A nylon gear cluster in a robot's wheel drive spins at up to 770 rpm on this fixed, one-sided shaft. The shaft stands in an 8 mm thick acetal wall with a 2 mm through bore, and the wall's outer face is the datum. The cluster is 7.9 mm long with a 2.1 mm bore, which a gear pressed on outside closes by about 0.04 mm; its inner end should run 0.6 mm from the wall, with 0.2 mm of end float in all. A road wheel's rim passes 9.9 mm from the wall. At stall the teeth load the shaft with 6.5 N at 7.25 mm and 2.3 N at 4.1 mm from the wall, taken as acting the same way. It works dry, indoors, and must not rust; 50 a year.

Bending next to the wall sizes this cantilever. The journal is 1.96 mm, which leaves 0.1 mm of running clearance after the bore has closed. At the collar face the stress is (6.5 × 6.75 + 2.3 × 3.6) / 0.739 mm³ = 71 MPa, well within 303 stainless steel, which also turns cleanly and stays bright without plating.

The stub is 2.04 mm across, a 0.04 mm press in the acetal, and 7.5 mm long, so it stays inside the wall. A collar 4 mm across and 0.5 thick stops the press, so pressing depth cannot eat up the end float. A groove for a 1.5 mm E-clip starts 8.6 mm from the wall: 0.5 of collar, 7.9 of cluster and 0.2 of float. The tip ends at 9.85 mm, just short of the rim's path. Both ends have 0.3 mm chamfers for pressing and for sliding on the cluster.

CAD program (CadQuery, mm):

```python
"""Long gear pin."""

import cadquery as cq

PRESS = 0.04
PLAY = 0.1
LEAD_IN = 0.3
RUNNING_BORE = 2.1
LONG_PINION = (4.5, 3.4)
RUNNING_FIT = 0.14  # 0.1 is left once the wheel pressed on over the bore has closed it
PIN_D, PIN_STUB, PIN_COLLAR_D, PIN_COLLAR_T = 2, 7.5, 4, 0.5
PIN_CLIP = dict(groove=1.5, width=0.45, outside=4, end=0.8)


def pin_reach(pinion):
    """From the frame's face to the pin's groove."""
    return PIN_COLLAR_T + sum(pinion) + 2 * PLAY


def past_clip(clip):
    return clip["width"] + clip["end"]


def groove_ring(clip):
    return (
        cq.Workplane("XY")
        .circle(clip["outside"] / 2)
        .circle(clip["groove"] / 2)
        .extrude(clip["width"])
    )


pinion = LONG_PINION

groove, ring, journal = pin_reach(pinion), groove_ring(PIN_CLIP), RUNNING_BORE - RUNNING_FIT
pin = (
    cq.Workplane("XY")
    .circle((PIN_D + PRESS) / 2)
    .extrude(-PIN_STUB)
    .union(cq.Workplane("XY").circle(PIN_COLLAR_D / 2).extrude(PIN_COLLAR_T))
    .union(cq.Workplane("XY").circle(journal / 2).extrude(groove + past_clip(PIN_CLIP)))
    .faces("<Z or >Z")
    .edges()
    .chamfer(LEAD_IN)
    .cut(ring.translate((0, 0, groove)))
)

result = pin
```
